- This part joins the top of a lattice tower to the flange on which the turbine's head turns.
- Datum: tower axis, and the upper face of the tower's head plate. That plate is 690 mm square with a 360 mm opening.
- The flange's underside lies 169 mm up. It is 630 mm across, with a 400 mm bore.
- Eight 32 mm holes in the flange, on a 498 mm circle, let a socket up from below to the turning ring's inner bolts. Their line must stay free.
- Two cables hang within 80 mm of the axis.
- Loads: 19 kN of weight; 10 kN of wind thrust, 700 mm up; and 17 kNm about the wind's direction when the rotor brake bites.
- Outdoors, 20 years without repainting.
- Quantity: 12 a year.

Cables pass through the middle and the moment can come from any side, so a round tube suits both.

- **Outside 440 mm:** the socket holes begin 233 mm from the axis (249 - 16). The tube ends at 220 mm, which leaves 13 mm beside the socket's path.
- **Wall 10 mm:** thrust gives 10 kN × 0.7 m = 7 kNm, at right angles to the brake's 17 kNm, so 18 kNm together. Over a section modulus of 1.42 million mm³ that is 13 MPa. Strength is not critical here.
- **Bore 420 mm:** the flange and the head plate both reach further in, so the whole wall stands on steel at each end.
- **Length 169 mm**, with square ends, fills the gap between the two plates.

The piece is sawn from S355 pipe, which needs no rolling and no seam of its own. 440 mm lies between the standard sizes of 406.4 and 457 mm, so its supply is to be confirmed. It is galvanised after welding, together with its neighbours.

The part in build123d (millimetres):

```python
"""Tower neck."""

from build123d import *

HUB_HEIGHT = 30000
TOWER_H = 29280
HEAD_T = 20
NECK_D = 440
NECK_T = 10
YAW_FLANGE_T = 25
PAN_Z = -430
RING_PAD_T = 20
RING_H = 44.5
RING_STEP = 11.5
RING_Z = PAN_Z - RING_PAD_T - RING_H - RING_STEP
NECK_H = HUB_HEIGHT + RING_Z - YAW_FLANGE_T - TOWER_H - HEAD_T
UP = (Align.CENTER, Align.CENTER, Align.MIN)
bore = NECK_D - 2 * NECK_T
outside = NECK_D
width = NECK_H

with BuildPart() as ring:
    Cylinder(outside / 2, width, align=UP)
    Hole(bore / 2)

result = ring.part
```
